A hydraulic rod pushes a crosshead that drives two knives through links. If one knife bites first, the crosshead is forced sideways, and a guide piece above and below must keep that load off the rod. You design the guide piece; each machine takes two, and we build 150 machines a year.

Zero is midway between the two link pins, with x toward the rod. The piece sits on a keel 20 mm wide, from x -20 to +32. From the keel's top to the housing wall there are 13 mm. Fixed rails, 56 mm apart, stand 8 mm out from the wall. The link pins, at y ±36, have 38 mm heads that rise 2.5 mm above the keel's top.

Keep between x -36 and +56. The stroke is 150 mm. Allow 6 kN sideways per piece, with sap, chips and little grease.

It rubs on steel rails among chips, so it is laser-cut from 12 mm wear steel of 450 HB and welded to the keel with preheat. The thickness leaves 1 mm to the housing wall and lets 7 mm of its height bear on the rails.

The width is 55.5 mm, 0.25 mm of play on each side. More would leave the rod a larger share of the side load.

Even so, the piece cannot keep the load off the rod early in the stroke. The 40 mm rod has only 0.05 mm of play in its gland. When the knives meet the largest stem, it must bend about 0.2 mm before the piece touches a rail, and that takes about 9 kN of the 12 kN meant for the two pieces. Much less play would jam between welded rails, so the cylinder's designer is asked for a rod and gland that carry the whole 12 kN there, with the link pins 86 mm ahead of the gland's bearing. A 40 mm rod of S355 is strong enough: 12,000 × 86 / 6,283 = 164 MPa of bending and 80 MPa from the thrust make 244 MPa, and it yields at about 345 MPa. The gland must bear up to 39 kN at the front end of its bearing, as the bent rod takes up its play and levers on the rear end, 38 mm behind: 12 × (86 + 38) / 38 = 39.

That protects the cylinder, but over this stretch the brief's need is still missed. The lead engineer must either accept the load on the rod or pay for bolted rails, which could be set closer to the piece.

The pin heads reach into the slider's path. Two round cut-outs of 40 mm clear them by 1 mm and leave a 32 mm waist. That splits each guiding edge into a short length ahead of the pins and a longer one behind. Guiding at both places keeps the crosshead from twisting more than 0.4° when one link pushes harder.

The piece runs from x -30 to +48, inside the room at both ends of the stroke. Each side has about 37 mm of straight edge, so 6 kN gives 6,000 / (37 × 7) = 23 MPa. The four outer corners have a 2 mm radius, so they do not dig into the rails. The four where the cut-outs meet the guiding edges are drawn sharp, and must be ground to a radius of about 1 mm before welding.

CAD program (build123d, mm):

```python
"""Slider. Runs between two rails, before and behind the link pins, whose ends stand in the cut-outs beside its waist."""

from collections import namedtuple
from math import atan2, cos, degrees, dist, radians, sin, tan
from build123d import *

SIDE_PLAY = 0.5
JAW_PIN = 30
KNIFE_PIVOT = (86, 36)
KNIFE_LINK_T = 12
CROSSHEAD_Y = 36
CROSSHEAD_R = 26
RAIL_W = 16
RAIL_PLAY = 0.25
SLIDER_T = 12
SLIDER_BACK = 48


def polar(r, angle, about=(0, 0)):
    return about[0] + r * cos(radians(angle)), about[1] + r * sin(radians(angle))


def heading(a, b):
    return degrees(atan2(b[1] - a[1], b[0] - a[0]))


def both_sides(half):
    """A half outline on the far side, followed by its mirror image."""
    return [*half, *((p[0], -p[1], *p[2:]) for p in reversed(half))]


def closed(spans):
    """A face from arcs (start, middle, end) or single points, joined by straight lines."""
    with BuildSketch() as sketch:
        with BuildLine():
            for span, after in zip(spans, spans[1:] + spans[:1]):
                if len(span) == 3:
                    ThreePointArc(*span)
                if dist(span[-1], after[0]) > 1e-6:
                    Line(span[-1], after[0])
        make_face()
    return sketch.sketch


def outline(corners):
    """A polygon of corners (x, y), or (x, y, radius) where one is rounded."""
    spans = []
    for before, corner, after in zip(corners[-1:] + corners, corners, corners[1:] + corners[:1]):
        if len(corner) == 2:
            spans.append([corner])
            continue
        back, r = heading(corner, before), corner[2]
        half = ((heading(corner, after) - back + 180) % 360 - 180) / 2
        leg, rise = r / abs(tan(radians(half))), r / abs(sin(radians(half))) - r
        spans.append([polar(leg, back, corner), polar(rise, back + half, corner), polar(leg, back + 2 * half, corner)])
    return closed(spans)


UP = (0, 0, 1)
BUSH_L = 40
ClipPin = namedtuple("ClipPin", "d grip head_d head_h")
KNIFE_LINK_PIN_SIZE = ClipPin(JAW_PIN, BUSH_L + 2 * (SIDE_PLAY + KNIFE_LINK_T), 38, 5)

half = KNIFE_PIVOT[1] - RAIL_W / 2 - RAIL_PLAY
with BuildPart() as part:
    extrude(outline(both_sides([(SLIDER_BACK, half, 2), (-CROSSHEAD_R - 4, half, 2)])), SLIDER_T, UP)
    with GridLocations(0, 2 * CROSSHEAD_Y, 1, 2):
        Hole(KNIFE_LINK_PIN_SIZE.head_d / 2 + 1)

result = part.part
```
